Five keys under the lid of a garden robot are pressed with damp, dirty fingers, above a circuit board that must stay dry. One piece should serve as keys and as seal.

Heights are in mm from the top of the deck:
- Deck 2.5 thick, with five holes Ø9.5 in a row at 14 pitch
- Board face at −8.4, screwed up against bosses under the deck
- A push switch under each hole, top at −5.9
- Keys easy to find by touch, returning by themselves
- No switch may be held down by tolerances
- Rain when the lid is open, −10 to 50 °C
- 20,000 a year

Silicone stays soft in cold and heat, so one compression-moulded mat can be key, spring and gasket.

The mat is 18 x 76 mm. Round its edge runs a frame 2 mm wide and 6.7 mm high. Deck and board leave it 5.9 mm, so screwing down the board squeezes it by 12 % and presses the frame against the deck in one closed line round the five holes.

Inside the frame the mat is only 1 mm thick, and that skin lets each key sink and brings it back. The keys are 8.8 mm across at the foot, 0.35 mm a side less than the holes, and stand 1.8 mm above the deck with a sloped edge.

Under each key a pip of 3.6 mm meets the switch. It ends 0.3 mm above it, so a slightly tall switch or short boss doesn't hold the switch down. A tight screw doesn't either, because the board stops on the bosses.

The part in CadQuery (millimetres):

```python
"""Keypad. A silicone mat, drawn free: the key board squeezes its frame against the deck by 12 %.
The top of the deck lies at z = 192, and the keys stand in a row along y at x = -66."""

import cadquery as cq

THIN = 2.5
DECK_Z = 192
BOARD_T = 1.6
KEY_Z = 182
KEY_X, KEY_PITCH, KEYS, KEYPAD_SQUEEZE = -66, 14, 5, 0.8
KEY_TIP = KEY_Z + BOARD_T + 2.5 + 0.3  # 0.3 over a tact switch of 2.5

KEY_PLACES = [(KEY_X, KEY_PITCH * (k - (KEYS - 1) / 2)) for k in range(KEYS)]

low, top = KEY_Z + BOARD_T - KEYPAD_SQUEEZE, DECK_Z - THIN
length, width = 18, KEY_PITCH * KEYS + 6

base = cq.Workplane("XY", origin=(KEY_X, 0, low))
keypad = base.rect(length, width).extrude(top - low).edges("|Z").fillet(3)
hollow = base.rect(length - 2 * 2, width - 2 * 2).extrude(top - low - 1).edges("|Z").fillet(3 - 2)
keypad = keypad.cut(hollow)

key = (
    cq.Workplane("XZ")
    .polyline([
        (0, KEY_TIP),
        (1.8, KEY_TIP),
        (1.8, top - 0.5),
        (4.4, top - 0.5),
        (4.3, DECK_Z + 1.2),
        (3.6, DECK_Z + 1.8),
        (0, DECK_Z + 1.8),
    ])
    .close()
    .revolve(360, (0, 0), (0, 1))
)
for x, y in KEY_PLACES:
    keypad = keypad.union(key.translate((x, y, 0)))

result = keypad
```
